- Two of these hold a safety scanner's guard on the nose of a stacker, one on each side. The plastic hood lies between guard and post.
- Datum: top of the steel drive plate, at the post's front face.
- The plate has two M6 threads 24.5 mm behind the face, 22 mm apart across the truck.
- The guard's two M6 screws come from the front at heights of 54 and 89 mm, through 4 mm spacers that pass the hood.
- A small tab that supports the hood's ledge is welded to the front.
- A trolley may knock the guard with 500 N, shared by both posts. The guard's top is at 121 mm.
- The scanner must keep its aim. Indoor use.
- 300 a year.

The screws below are vertical and those in front horizontal, so the post is an angle: one strip of 6 mm S235, laser-cut and folded once. It welds readily to the hood's tab.

It is 44 mm wide, which leaves 11 mm from each foot screw to the edge. The upright is 109 mm high, 20 mm above the upper guard screw.

Half of the knock, 250 N at 121 mm, bends the foot with 30 N m. Across the foot's screw holes 30.8 mm of the width is left, and 30,000/(30.8 × 6²/6) = 162 MPa. That is below the steel's yield point of 235 MPa, so the post springs back and the scanner keeps its aim.

The guard's screws go into M6 threads in the upright, because nobody can hold a nut behind the hood. The foot has 6.6 mm clearance holes, which leave a little room to line the post up with the guard.

CAD program (CadQuery, mm):

```python
"""Scanner post. Stands behind the hood and takes the guard's screws, on steel spacers that pass the hood."""

import cadquery as cq

HEAVY = 20
WHEELBASE = 1305
BOGIE_X = 720
STEER_X = BOGIE_X - WHEELBASE
SLEW_Z = 314
SLEW_WIDTH = 35
SLEW_SEAT = 3
DRIVE_PLATE_Z = SLEW_Z + SLEW_WIDTH - SLEW_SEAT
DRIVE_PLATE_TOP = DRIVE_PLATE_Z + HEAVY
POST_SCREW_X = -122
HOOD_ROOT_X = -738
FIELD_DEPTH = 3
HOOD_FACE_X = HOOD_ROOT_X + FIELD_DEPTH
WING_SCREW_Z = (420, 455)
WING_X = HOOD_FACE_X - 0.5
WING_SPACER = (6.4, 12, 4)
CLEAR = {3: 3.4, 4: 4.5, 5: 5.5, 6: 6.6, 8: 9, 10: 11, 12: 13.5, 16: 17.5}

POST_T = 6
POST_X = WING_X + WING_SPACER[2]

foot = STEER_X + POST_SCREW_X - POST_X
length = foot + 10
height = WING_SCREW_Z[1] + 20 - DRIVE_PLATE_TOP

post = (
    cq.Workplane("XZ")
    .polyline([(0, 0), (length, 0), (length, POST_T), (POST_T, POST_T), (POST_T, height), (0, height)])
    .close()
    .extrude(22, both=True)
)
# the bend: inside radius POST_T
post = post.edges(cq.selectors.NearestToPointSelector((POST_T, 0, POST_T))).fillet(POST_T)
post = post.edges(cq.selectors.NearestToPointSelector((0, 0, 0))).fillet(2 * POST_T)

post = (
    post.copyWorkplane(cq.Workplane("XY"))
    .pushPoints([(foot, -11), (foot, 11)])
    .circle(CLEAR[6] / 2)
    .cutBlind(POST_T)
    .copyWorkplane(cq.Workplane("YZ"))
    .pushPoints([(0, z - DRIVE_PLATE_TOP) for z in WING_SCREW_Z])
    .circle(6 / 2)
    .cutBlind(POST_T)
)

result = post
```
